Please draw the sleeve for the outer screw of a plastic gripper finger. It locates the finger's heel on the jaw, keeps it from lifting when the gripper pushes outward, and keeps the 10 kN screw load off the polyamide.

Taking the jaw's top as zero: the steel jaw has a 10 H7 seat, 2.5 mm deep, with an M6 thread below it. The heel has a 10 mm bore, and above that a 13.2 mm counterbore whose floor is at 9.5 mm. The M6 x 20 screw should reach 9 mm below zero. The sleeve is dropped in from above after the finger is on the jaw, and comes out whenever the finger is changed. 3,000 a year, indoor use.

Here the sleeve can go right through the heel, so it needs no thread. It is turned from 42CrMo4 bar in one chucking and blackened.

The body is 9.98 mm thick and stands on the floor of the jaw's seat, 2.5 mm down. With its top at 11 mm, the M6 x 20 screw reaches the wanted 9 mm into the jaw. The 10 kN runs straight from screw head to jaw. The foot of the sleeve, from 6.4 to 9.4 mm across, has about 37 mm² and sees 270 MPa.

A flange 13 mm wide and 1.5 mm thick has its underside at 9.5 mm, level with the counterbore's floor. It holds the heel down without squeezing it. A 0.3 mm bevel at the lower end helps the sleeve find the seat.

CAD program (build123d, mm):

```python
"""Short bush. z = 0 is level with the jaw's top; the bush stands on the floor of its seat, and its flange holds the finger's heel down."""

from build123d import *

LEAD_IN = 0.3
SEAT_DEPTH = 2.5
BUSH_D = 9.98
BUSH_BORE = 6.4
FLANGE_D = 13
FLANGE_H = 1.5
SHORT_BUSH_H = 11

with BuildPart() as bush:
    with BuildSketch(Plane.XY.offset(-SEAT_DEPTH)):
        Circle(BUSH_D / 2)
    extrude(amount=SEAT_DEPTH + SHORT_BUSH_H)
    chamfer(bush.edges().group_by(Axis.Z)[0], LEAD_IN)
    with BuildSketch(Plane.XY.offset(SHORT_BUSH_H)):
        Circle(FLANGE_D / 2)
    extrude(amount=-FLANGE_H)
    Hole(BUSH_BORE / 2)

result = bush.part
```
